The gripper head of a handling unit turns by 180° and must end both ways on shock absorbers. This part sits on the head's spindle and lands on them.

Positions run along the spindle from the rear face of a disc hub.

- Spindle: 25 mm, with a key 8 x 7 x 20 at 7.5 to 27.5 mm that stands 3 mm out. A 31 mm shoulder at 35 mm; disc and shoulder clamp the part.
- A ring with a 40 mm bore surrounds the spindle from 0 to 24 mm. A fixed housing begins at 36 mm.
- Absorbers: 62 mm to either side of the axis, centred at 30 mm. Pressed in, their 8 mm plungers end 8 mm below the axis.
- A plate lies 76 mm above the axis; the part swings under it.
- Torque 35 N m held on each stop, or 565 N at the plunger.
- 12 a year.

The lever has to reach out in a gap of only 12 mm, between the ring and the housing. So it has a long hub, 38 mm across and 35 mm long, that passes inside the ring with 1 mm to spare and is clamped from disc to shoulder. The arm sits at its rear end and is 10 mm thick, 1 mm clear on both sides.

The arm is 16 mm wide, so it lies level with the plunger 8 mm below the axis, at either end of the swing. It reaches 71 mm: past the plunger, yet its corners stay 4.5 mm clear of the plate as it swings.

Where the arm leaves the hub's 40 mm collar, 565 N acts 42 mm away. The stress is 565 × 42/427 = 56 MPa, and a 9 mm radius eases the corner. C45 leaves a margin for the impact. At the keyway's corners 2.7 mm of hub remains. Outline, hub and bore are milled from one side, then the keyway is broached.

The part in FreeCAD (millimetres):

```python
"""Stop lever."""

import FreeCAD as App
import Part
from FreeCAD import Vector

CORNER = 7  # inside radius of milled outlines
LEAD = 0.5  # lead-in of seats and shaft ends
BIG_KEY = (8, 7, 20, 4)
DISC_HUB_END = -204
SPINDLE_D = 25
LEVER_Y, LEVER_HUB, LEVER_W, LEVER_REACH = (-179, -169), 38, 16, 71


def keyway_top(key, d):
    return d / 2 + key[1] - key[3] + 0.3


keyed = True

face, length = (y - DISC_HUB_END for y in LEVER_Y)

arm_r = LEVER_HUB / 2 + 1
arm = Part.makeCylinder(arm_r, length - face, Vector(0, 0, face))
arm = arm.fuse(
    Part.makeBox(LEVER_W, LEVER_REACH, length - face, Vector(-LEVER_W / 2, 0, face))
).removeSplitter()
# upright edges where the arm meets its round end
inside = [
    e for e in arm.Edges
    if abs(abs(e.CenterOfMass.x) - LEVER_W / 2) < 1e-3 and e.CenterOfMass.y < arm_r
]
arm = arm.makeFillet(CORNER + 2, inside)

lever = arm.fuse(Part.makeCylinder(LEVER_HUB / 2, length)).removeSplitter()

r = SPINDLE_D / 2
lever = lever.cut(Part.makeCylinder(r, length))
lever = lever.cut(Part.makeCone(r + LEAD, r, LEAD))
lever = lever.cut(Part.makeCone(r, r + LEAD, LEAD, Vector(0, 0, length - LEAD)))
if keyed:
    lever = lever.cut(
        Part.makeBox(keyway_top(BIG_KEY, SPINDLE_D), BIG_KEY[0], length, Vector(0, -BIG_KEY[0] / 2, 0))
    )

result = lever.removeSplitter()
Part.show(result)
```
